The floor trough of a wheeled water chiller, 400 a year, carries the machine and must hold a 12 L leak, although fittings standing in it displace about 2 L. Measured from its front end, centre line and underside, four castors bolt on at 156 mm to either side, 69.5 and 799.5 mm back, each with four M6 on 32 × 62 mm and up to 50 kg; thick pads, welded all round over those bolts inside, take the frame's posts. Separate end walls 859 mm apart are welded on, and covers lie along both long sides, 374.6 mm apart, with M4 screws 54.5 mm up at 6.5, 55.5, 447.5 and 825.5 mm.

The floor and both long sides are one laser-cut sheet with two bends, so no seam runs along the 859 mm length where water stands. The ends stay open for the welded end walls.

Water can rise to the underside of the screw holes, 50 mm above the floor: 0.370 × 0.859 × 0.050 m is 15.9 L, or about 14 L with the fittings in it. That holds the 12 L leak. The sides are 63 mm high, which leaves 6.5 mm of steel above the holes.

The floor is pierced only by the 16 castor bolt holes, 6.6 mm wide, and the pads' welds seal round those. The M6 threads for castors and posts run right through the pads, so those bolts go in with thread-sealing compound, or the pan would leak along them. The posts stand on the thick pads over the castors, so their load doesn't bend the sheet between.

S235 steel 2.5 mm thick gives an M4 thread more than three turns, so the cover screws need no nuts inside a wet pan. Powder coating follows welding and keeps the steel from rusting.

The part in CadQuery (millimetres):

```python
"""Base. A trough whose ends are closed by welded plates. Its floor is pierced only under the pads, which are welded all round. y starts 8.5 mm in front of its front end."""

import cadquery as cq

SIDES = (-1, 1)
M4 = (4, 0.7)
CLEAR_M6 = 6.6
WIDTH = 380
DEPTH = 870
SKIN, GAP = 1.2, 0.3  # sheet, and the gaps at seams
SIDE_SCREW_YS, LOW_SCREW_Z = (64, 456, 834), 129.5
RETURN_SCREW_Y = 15
SHEET = 2.5
BASE_X, BASE_YS, BASE_Z, BASE_H = WIDTH / 2 - 2 * SKIN - GAP, (6, DEPTH), 75, 63
CASTOR_X = 156
CASTOR_YS = (78, 808)
CASTOR_BOLTS = (32, 62)

length = BASE_YS[1] - BASE_YS[0] - 2 * SHEET
side_screws = [(y, LOW_SCREW_Z - BASE_Z) for y in (RETURN_SCREW_Y, *SIDE_SCREW_YS)]
castor_screws = [
    (s * CASTOR_X + u * CASTOR_BOLTS[0] / 2, y + v * CASTOR_BOLTS[1] / 2)
    for s in SIDES for y in CASTOR_YS for u in SIDES for v in SIDES
]

inside = (
    cq.Workplane("XY", origin=(0, BASE_YS[0] + SHEET, SHEET))
    .box(2 * (BASE_X - SHEET), length, BASE_H, centered=(True, False, False))
    .edges("|Y and <Z").fillet(SHEET)
)
side_holes = cq.Workplane("YZ").pushPoints(side_screws).circle(M4[0] / 2).extrude(WIDTH / 2, both=True)
castor_holes = cq.Workplane("XY").pushPoints(castor_screws).circle(CLEAR_M6 / 2).extrude(2 * SHEET, both=True)

base = (
    cq.Workplane("XY", origin=(0, BASE_YS[0] + SHEET, 0))
    .box(2 * BASE_X, length, BASE_H, centered=(True, False, False))
    .edges("|Y and <Z").fillet(2 * SHEET)
    .cut(inside)
    .cut(side_holes)
    .cut(castor_holes)
)

result = base
```
